- Keeps a sling or shackle in a forged hook when the pull goes slack.
- Hinge (datum): a 3 mm rivet through a lug on the hook, 2.8 mm thick.
- A double torsion spring sits on the rivet, one coil each side of the lug. The coils are 8.4 mm across and take up 11.7 mm along the rivet, lug included.
- Shut, the latch must rest on the inside of the hook's tip, 23.5 mm along and 10.7 mm out from the rivet. The tip is about 9 mm wide.
- It opens inward by 60 degrees, pushed by the sling with a few newtons. It carries no part of the pull.
- Mud, rain, and knocks from chains.
- Two per tool: 100,000 a year.

Since the latch only blocks the mouth, 1 mm DC01 is stiff enough once it is folded to a U. A progressive die pierces, notches, folds and parts it off; then it is tumbled and zinc plated.

- The spring sets the width: 12 mm inside, 14 mm outside, so the coils just fit between the sides. The web is then wider than the hook's tip and cannot slip past it.
- The web's inner face is 5.5 mm from the rivet, clear of the coils' 4.2 mm radius, and it shields them from knocks.
- The latch is 25 mm long from the rivet and 6.5 mm deep, so its outer end is 25.8 mm from the hinge and lands on the tip.
- The sides are rounded to a 4.5 mm radius at the rivet, with 3.2 mm holes, and taper toward the end.

The part in CadQuery (millimetres):

```python
"""Latch."""

from math import acos, atan2, cos, hypot, sin
import cadquery as cq

RIVET_PLAY = 0.2
SMALL_RIVET = 3
LUG_R = 4.5
LATCH_T = 1
LATCH_W = 14
LATCH_DEPTH = 6.5
LATCH_L = 25

foot, tip = 2 * LATCH_T - LATCH_DEPTH, LATCH_T - LATCH_L
tip_y = foot + LATCH_T / 2

# Direction square to the common tangent of the lug and the tip
normal = atan2(tip_y, tip) - acos((LUG_R - LATCH_T) / hypot(tip, tip_y))
nx, ny = cos(normal), sin(normal)

# Side outline with the rivet hole, over the full width
latch = (
    cq.Workplane("XY")
    .moveTo(-LATCH_L, -LATCH_DEPTH)
    .lineTo(LUG_R, -LATCH_DEPTH)
    .lineTo(LUG_R, 0)
    .tangentArcPoint((LUG_R * nx, LUG_R * ny), relative=False)
    .lineTo(tip + LATCH_T * nx, tip_y + LATCH_T * ny)
    .tangentArcPoint((-LATCH_L, tip_y), relative=False)
    .close()
    .moveTo(0, 0)
    .circle((SMALL_RIVET + RIVET_PLAY) / 2)
    .extrude(LATCH_W / 2, both=True)
    .edges("|X and <Y")
    .fillet(2 * LATCH_T)
)

# Space between the sides, rounded inside the bends
inside = (
    cq.Workplane("XY", origin=(0, LATCH_T - LATCH_DEPTH, 0))
    .box(3 * LATCH_L, 2 * LATCH_DEPTH, LATCH_W - 2 * LATCH_T, centered=(True, False, True))
    .edges("|X and <Y")
    .fillet(LATCH_T)
)

result = latch.cut(inside)
```
